This is the motor-side part of a small actuator's frame. It carries a swinging lever and one end of a cam shaft, and it sits on the host machine. x runs inward from the outer wall face; (y,z) run rearward and up from the front lower corner, in mm.

- Bearing 15 × 5 at (30,46), outer face at x=0.5; up to 1,040 N in a jam.
- Lever 5 thick, x=5.7–10.7, on a 3 mm pivot pin at (9.5,18); 3 mm stop pin at (21.8,20.2). Support both pins on both sides.
- 3 mm spring post at (34,7.55).
- 30 mm motor passes through at (51,24).
- Next frame part at x=23.5: 3 mm dowels (13,4.5), (44.5,4.5); M3 screws (4,4.3), (56.5,42.5), (52,4.5).
- Host, from below: M3 at x=14, y=8.5 and 43.5; 2 mm pins at x=14, y=14.5 and x=8, y=43.5.
- Crank sweeps radius 19 about (30,46), x=5.6–19.5.
- A limit switch, carried by another frame part, reaches in at the top rear with its screw heads: x from 19.9, y=40.9–53.7, z from 48.4 up.
- Light; 200 a year.

Low mass and 200 pieces a year point to 7075-T6 milled from plate, then nickel plated. The bearing seat, stop pin and dowel holes are cut from the split face, so they agree with each other. The pivot's hole runs right through wall and rib, so it can be reamed from that side too.

The wall is 5 mm thick. The bearing sits 4.5 mm deep against a 0.5 mm lip, and a 1,040 N jam gives 1,040/(15 × 4.5) = 15 MPa in the seat.

A rib from x=11.4 to 16 holds the inner ends of the pivot and stop pins, so neither hangs from the wall alone. The slot between wall and rib is 6.4 mm wide, which leaves the lever 0.7 mm on each side.

The motor's bore is 30.4 mm, a free passage that does not locate it. A collar round it stands 2.5 mm out of the wall.

The bay is open at the top, because the crank's sweep reaches z=65. Its main inside corners have a 3.2 mm radius for the cutter.

The part in FreeCAD (millimetres):

```python
"""Motor body.

Drawn from the brief's corner, with Z along the brief's x, X along its y and Y along its z.
"""

import math

import FreeCAD as App
import Part
from FreeCAD import Vector


def polar(radius, angle, centre=(0, 0)):
    return centre[0] + radius * math.cos(math.radians(angle)), centre[1] + radius * math.sin(math.radians(angle))


def direction(a, b):
    return math.degrees(math.atan2(b[1] - a[1], b[0] - a[0]))


def turned(point, angle, centre=(0, 0)):
    """A point of a piece that stands at centre, turned by angle."""
    return polar(math.hypot(*point), direction((0, 0), point) + angle, centre)


MOTOR_AXIS = (51, 24)
CAM_AXIS = (30, 46)
LEVER_AXIS = (9.5, 18)
EDGE = 0.3
CORNER, SMALL_CORNER = 3.2, 1.6  # inside radii of milled pockets
M2, M3 = 2, 3
M3_CLEAR = 3.4
TAP_DRILL = {M2: 1.6, M3: 2.5}
TAP_RUN_OUT = 1.5  # drilled beyond a blind thread
DOWEL_D = 3
PIN_PRESS = 0.01
DOWEL_HOLE = DOWEL_D - PIN_PRESS
REAM_STOCK, REAM_RUN_OUT = 0.2, 0.6  # a reamed hole is drilled so much smaller, and so much deeper
BIG_D = 15
LIP, LIP_STEP = 0.5, 0.5  # thickness and height of the shoulder behind an outer ring
BODY_L = 23.5
DEPTH, HEIGHT = 60.5, 55.5
FOOT_CHAMFER, FOOT_END = 1, 47
EAR_SCREW, EAR_R = (52, 4.5), 3.8
BULGE_R = 17.2  # round the motor
REAR_STEP, REAR_STEP_Z = 1.5, 50.5
FLOOR_Z = 9
FRONT_SCREW = (4, 4.3)
REAR_SCREW = (56.5, 42.5)
FRAME_DOWELS = [(13, 4.5), (44.5, 4.5)]
DOWEL_SINK = 3.5  # in the motor body
FRAME_THREAD = 6.5
FOOT_X, FOOT_Y, FOOT_THREAD = (14, 39), (8.5, 43.5), 5  # M3 for the host: this part has the two at x = 14, another frame part those at 39
FOOT_PINS, FOOT_PIN_D, FOOT_PIN_DEPTH = [(14, 14.5), (8, 43.5)], 2, 4
WIRE_HOLE = 1.6  # for locking wire
WALL, SLOT_END, RIB_END = 5, 11.4, 16
CHEEK_Z, CHEEK_CHAMFER, CHEEK_BLEND = 24, 6, 5
CROWN_R = 11  # round the cam shaft's bearing
SLOT_FLOOR_Z, RIB_DEPTH, BAY_END, BAY_STEP_Z, REAR_WALL_Y = 3.4, 17, 39, 12, 50.6
SILL_CHAMFER = 1.3
MOTOR_BORE, COLLAR_R, COLLAR_H, COLLAR_BLEND = 30.4, 16.3, 2.5, 2
NOOK_L, NOOK_Y, NOOK_Z, NOOK_HOLE = 9.7, (52, 57.3), 51, (2.7, 53.4)
SWITCH_ROOM_X, SWITCH_ROOM_Y, SWITCH_ROOM_Z = 17, 57, 46
PIN_SINK = 3.5  # of the stop pin and the spring post in the wall
RIB_NOSE_Y, RIB_NOSE_Z = 26, 16  # the rib's nose holds the stop pin's other end
EAR_SEAT_D, EAR_SEAT = 6, 2
SCALLOP, SCALLOP_D, SCALLOP_DEPTH = (16.6, 27.6), 7, 1.2  # in the inner edge of the wall
LEVER_LEAN = 27
LEVER_STOP = (12, -3.6)
TAIL = (-8.3, -7.5)
HOOK = turned(TAIL, LEVER_LEAN, LEVER_AXIS)
STOP_PIN = turned(LEVER_STOP, LEVER_LEAN, LEVER_AXIS)
POST = (34, HOOK[1])
UP, DOWN = Vector(0, 0, 1), Vector(0, 0, -1)


def band(*circles):
    """The face inside a band laid anticlockwise round circles (x, y, radius); a negative radius is a hollow."""
    runs = []
    for a, b in zip(circles, circles[1:] + circles[:1]):
        lean = (a[2] - b[2]) / math.dist(a[:2], b[:2])
        heading = direction(a, b) + math.degrees(math.asin(lean if abs(lean) < 1 - 1e-9 else round(lean)))
        runs.append((polar(a[2], heading - 90, a), polar(b[2], heading - 90, b), heading))
    edges = []
    for (start, end, heading), (onward, _, next_heading), circle in zip(runs, runs[1:] + runs[:1], circles[1:] + circles[:1]):
        if math.dist(start, end) > 1e-6:
            edges.append(Part.LineSegment(Vector(*start), Vector(*end)).toShape())
        if math.dist(end, onward) > 1e-6:
            turn = (next_heading - heading) % 360
            if circle[2] < 0:
                turn -= 360
            middle = polar(circle[2], heading - 90 + turn / 2, circle)
            edges.append(Part.Arc(Vector(*end), Vector(*middle), Vector(*onward)).toShape())
    return Part.Face(Part.Wire(edges))


def rounded(*corners):
    """A polygon through corners (x, y), or (x, y, radius) where it is rounded."""
    circles = []
    for before, corner, after in zip(corners[-1:] + corners[:-1], corners, corners[1:] + corners[:1]):
        radius = corner[2] if len(corner) == 3 else 0
        heading = direction(before, corner)
        turn = (direction(corner, after) - heading + 180) % 360 - 180
        tangent_point = polar(-radius * math.tan(math.radians(abs(turn) / 2)), heading, corner)
        radius = math.copysign(radius, turn)
        circles.append((*polar(radius, heading + 90, tangent_point), radius))
    return band(*circles)


def leg(hypotenuse, other):
    return math.sqrt(hypotenuse ** 2 - other ** 2)


def frame_face(*top):
    """The outline that the three parts of the frame share, closed by its own top, from the rear to the front."""
    ear_y, ear_z = EAR_SCREW[0] + EAR_R, EAR_SCREW[1] - EAR_R
    reach = BULGE_R + CORNER
    low_y, high_y = ear_y + CORNER, DEPTH + CORNER
    return band(
        (0, FOOT_CHAMFER, 0), (FOOT_CHAMFER, 0, 0), (FOOT_END, 0, 0),
        (FOOT_END + 1 + CORNER * math.tan(math.atan(ear_z) / 2), ear_z - CORNER, -CORNER),
        (*EAR_SCREW, EAR_R),
        (low_y, MOTOR_AXIS[1] - leg(reach, low_y - MOTOR_AXIS[0]), -CORNER),
        (*MOTOR_AXIS, BULGE_R),
        (high_y, MOTOR_AXIS[1] + leg(reach, high_y - MOTOR_AXIS[0]), -CORNER),
        *top)


STEPPED_REAR = [
    (DEPTH, REAR_STEP_Z, 0),
    (DEPTH - REAR_STEP + CORNER, REAR_STEP_Z + 1 + CORNER * math.tan(math.atan(REAR_STEP) / 2), -CORNER),
    (DEPTH - REAR_STEP - 1.5, HEIGHT - 1.5, 1.5),
]


def prism(face, z, length):
    return face.translated(Vector(0, 0, z)).extrude(Vector(0, 0, length))


def upright(face):
    """A face drawn in XY, stood up so that its y runs along Z."""
    return face.rotated(Vector(0, 0, 0), Vector(1, 0, 0), 90)


def pilot(d):
    """The drill that goes before a reamer."""
    return round(d - REAM_STOCK, 1)


def drill_point(d):
    return d / 2 / math.tan(math.radians(59))


def hole(place, way, d, depth):
    return [Part.makeCylinder(d / 2, depth, place, way)]


def blind_hole(place, way, d, depth, drill, beyond):
    """A tapped or reamed hole that ends in its drill's point."""
    point = Part.makeCone(drill / 2, 0, drill_point(drill), place + way * (depth + beyond), way)
    return hole(place, way, d, depth) + hole(place, way, drill, depth + beyond) + [point]


def tapped_hole(place, way, size, depth):
    return blind_hole(place, way, size, depth, TAP_DRILL[size], TAP_RUN_OUT)


def reamed_hole(place, way, d, depth):
    return blind_hole(place, way, d, depth, pilot(d), REAM_RUN_OUT)


def seat(place, way, d, depth, edge=EDGE):
    """A bearing's or a pin's hole with its lead-in."""
    return hole(place, way, d, depth) + [Part.makeCone(d / 2 + edge, 0, d / 2 + edge, place, way)]


crown_y = CAM_AXIS[0] - CROWN_R
wall = frame_face(
    *STEPPED_REAR,
    (CAM_AXIS[0] + leg(CROWN_R + CHEEK_BLEND, HEIGHT + CHEEK_BLEND - CAM_AXIS[1]), HEIGHT + CHEEK_BLEND, -CHEEK_BLEND),
    (*CAM_AXIS, CROWN_R),
    (crown_y - CHEEK_BLEND, CHEEK_Z + CHEEK_BLEND, -CHEEK_BLEND),
    (CHEEK_CHAMFER, CHEEK_Z, 0), (0, CHEEK_Z - CHEEK_CHAMFER, 0))

# collar round the motor, blended into the wall
collar = upright(band(
    (0, 0, 0), (0, -COLLAR_H, 0), (COLLAR_R, -COLLAR_H, 0),
    (COLLAR_R + COLLAR_BLEND, -COLLAR_BLEND, -COLLAR_BLEND),
    (COLLAR_R + COLLAR_BLEND + 1, 0, 0), (COLLAR_R, 1, 0)))
collar = collar.translated(Vector(*MOTOR_AXIS, 0)).revolve(Vector(*MOTOR_AXIS, 0), UP, 360)
slab = Part.makeBox(2 * DEPTH, 2 * HEIGHT, BODY_L, Vector(-DEPTH / 2, -HEIGHT / 2, 0))
body = slab.fuse(collar).removeSplitter()
body = body.common(prism(wall, -BODY_L, 2 * BODY_L)).removeSplitter()

# bay for crank and lever, the slots each side of the rib, and room for the switches
bay = rounded(
    (CHEEK_CHAMFER, CHEEK_Z), (RIB_NOSE_Y, CHEEK_Z, CORNER), (RIB_NOSE_Y, RIB_NOSE_Z, CORNER),
    (RIB_DEPTH, RIB_NOSE_Z, CORNER), (RIB_DEPTH, SLOT_FLOOR_Z, CORNER), (BAY_END, SLOT_FLOOR_Z, CORNER),
    (BAY_END, BAY_STEP_Z), (REAR_WALL_Y, BAY_STEP_Z), (REAR_WALL_Y, 2 * HEIGHT), (CHEEK_CHAMFER, 2 * HEIGHT))
body = body.cut(prism(bay, WALL, BODY_L))
body = body.cut(Part.makeBox(RIB_NOSE_Y + CORNER, CHEEK_Z, SLOT_END - WALL, Vector(0, SLOT_FLOOR_Z, WALL)))
outer_slot = rounded(
    (0, FLOOR_Z - SILL_CHAMFER), (SILL_CHAMFER, FLOOR_Z), (RIB_NOSE_Y + CORNER, FLOOR_Z),
    (RIB_NOSE_Y + CORNER, CHEEK_Z), (0, CHEEK_Z))
body = body.cut(prism(outer_slot, RIB_END, BODY_L))
switch_room = rounded(
    (BAY_END, SWITCH_ROOM_Z), (SWITCH_ROOM_Y - 2, SWITCH_ROOM_Z, CORNER), (SWITCH_ROOM_Y - 2, DEPTH), (BAY_END, DEPTH))
body = body.cut(prism(switch_room, SWITCH_ROOM_X, BODY_L))

# nook in the top corner, with a hole for locking wire
nook = upright(rounded(
    (NOOK_Y[0], -1), (NOOK_Y[1], -1), (NOOK_Y[1], NOOK_L, SMALL_CORNER), (NOOK_Y[0], NOOK_L, SMALL_CORNER)))
body = body.cut(nook.translated(Vector(0, NOOK_Z, 0)).extrude(Vector(0, HEIGHT, 0)))
body = body.cut(Part.makeCylinder(
    WIRE_HOLE / 2, DEPTH - NOOK_Y[1], Vector(DEPTH, NOOK_HOLE[1], NOOK_HOLE[0]), Vector(-1, 0, 0)))
body = body.removeSplitter()

# the outer wall's edge is broken where it is clear of the collar, but not at the ear or at the top rear
motor_centre = Part.Vertex(*MOTOR_AXIS, 0)
rim = [
    edge for edge in body.Edges
    if abs(edge.BoundBox.ZMin) < 1e-3 and abs(edge.BoundBox.ZMax) < 1e-3
    and edge.CenterOfMass.x < FOOT_END - CORNER
    and edge.distToShape(motor_centre)[0] > COLLAR_R + 2 * COLLAR_BLEND
]
body = body.makeChamfer(EDGE, rim)

holes = hole(Vector(*SCALLOP, WALL), DOWN, SCALLOP_D, SCALLOP_DEPTH)
holes += seat(Vector(*MOTOR_AXIS, -COLLAR_H), UP, MOTOR_BORE, BODY_L + COLLAR_H)
holes += seat(Vector(*CAM_AXIS, WALL), DOWN, BIG_D, WALL - LIP)
holes += hole(Vector(*CAM_AXIS, 0), UP, BIG_D - 2 * LIP_STEP, WALL)
holes += seat(Vector(*LEVER_AXIS, 0), UP, DOWEL_HOLE, RIB_END)
for x, place in ((RIB_END, STOP_PIN), (WALL, POST)):
    holes += seat(Vector(*place, x), DOWN, DOWEL_HOLE, x - WALL + PIN_SINK)
    holes += hole(Vector(*place, x), DOWN, pilot(DOWEL_HOLE), x - WALL + PIN_SINK + REAM_RUN_OUT)
holes += hole(Vector(*EAR_SCREW, -COLLAR_H), UP, EAR_SEAT_D, COLLAR_H + EAR_SEAT)
holes += hole(Vector(*EAR_SCREW, -COLLAR_H), UP, M3_CLEAR, COLLAR_H + BODY_L)
for place in (FRONT_SCREW, REAR_SCREW):
    holes += tapped_hole(Vector(*place, BODY_L), DOWN, M3, FRAME_THREAD)
for place in FRAME_DOWELS:
    holes += seat(Vector(*place, BODY_L), DOWN, DOWEL_HOLE, 1)
    holes += reamed_hole(Vector(*place, BODY_L), DOWN, DOWEL_HOLE, DOWEL_SINK)
# in the underside
for y in FOOT_Y:
    holes += tapped_hole(Vector(y, 0, FOOT_X[0]), Vector(0, 1, 0), M3, FOOT_THREAD)
for x, y in FOOT_PINS:
    holes += reamed_hole(Vector(y, 0, x), Vector(0, 1, 0), FOOT_PIN_D, FOOT_PIN_DEPTH)
for tool in holes:
    body = body.cut(tool)

result = body.removeSplitter()
Part.show(result)
```
